The second contact of our plug-in surge element links a sprung clip in the base to the electrode behind the varistor disc. Please design it.

All positions are in mm from the plug's middle and underside, with z up and the disc on the +y side.

The clip is centred on x = -11.4, y = 1 and is 7.5 wide. Its two legs grip a 1 thick contact at z = -3.9, with 18 N each and friction of 0.3, and its base is at z = -10.3. The way in is a hole 8.2 x 2. The electrode's tail is 7 wide, centred on the same x. Its near face is at y = 5.5 and its lower end at z = 4.4.

Between them lies the plug's plastic sole. It is hollow underneath up to z = 3.2, and the disc's lower edge is at z = 6.1. The contact needs insulation on both sides there.

It carries 30 kA, 8/20 µs (12,600 A²s), in air up to 80 °C. Quantity: 180,000 a year.

The clip grips at y = 1 but the electrode waits at y = 5.5, so the blade is an L: an upright tongue with a foot that reaches under the disc. It is blanked from 1 mm hard-rolled copper, bent once and tinned, and the plug's sole is moulded round it. The inner bend radius is 1 mm, one thickness, so that the hard copper doesn't crack.

There is 2.9 mm of height between the hollow and the disc. The 1 mm foot lies at z = 4.2 to 5.2, which leaves 1 mm below it and 0.9 mm above for insulation. Its end butts on the electrode's tail over 7 x 0.8 mm and is soldered there.

The tongue is 7 mm wide and ends at z = -8, 4.1 mm past the grip, with 1 mm corners to find the hole. A surge warms its 7 mm² by little more than 1 K.

Pulling the plug drags on the blade with 2 x 18 x 0.3 = 11 N. The bend, buried in plastic, holds that without any hole or notch.

The part in build123d (millimetres):

```python
"""Rear blade. The star point's blade, whose foot reaches under the varistor to the rear electrode."""

from build123d import *

PLAY = 0.1
KERB_H = 3.1
WEB_Y = 0.5  # half of the carrier's wall; a blade lies on each side of it
BLADE_X, BLADE_W, BLADE_T, BLADE_L, BLADE_TIP = 11.4, 7, 1, 8, 1
BLADE_Y = WEB_Y + BLADE_T / 2
CARRIER_H = 39.8
RIM = 1
HOLLOW_H = KERB_H + PLAY
TRAY_Z = (HOLLOW_H + RIM + 0.1, CARRIER_H - RIM)
VARISTOR_T = 4.4
PLATE_T = 0.6
REAR_Y = WEB_Y + PLATE_T + VARISTOR_T
REAR_Z = TRAY_Z[0] + BLADE_T / 2 - 0.1
REAR_LINE = [(BLADE_Y, -BLADE_L), (BLADE_Y, REAR_Z), (REAR_Y, REAR_Z)]


def bent(line, thickness, radius):
    """The edge view of a strip, bent about its middle line with this inner radius."""
    with BuildSketch() as edge:
        with BuildLine():
            FilletPolyline(*line, radius=radius + thickness / 2)
        trace(line_width=thickness)
    return edge.sketch


with BuildPart() as blade:
    with BuildSketch(Plane.YZ.offset(-BLADE_X)):
        add(bent(REAR_LINE, BLADE_T, BLADE_T))
    extrude(amount=BLADE_W / 2, both=True)
    chamfer(blade.edges().group_by(Axis.Z)[0].filter_by(Axis.Y), BLADE_TIP)

result = blade.part
```
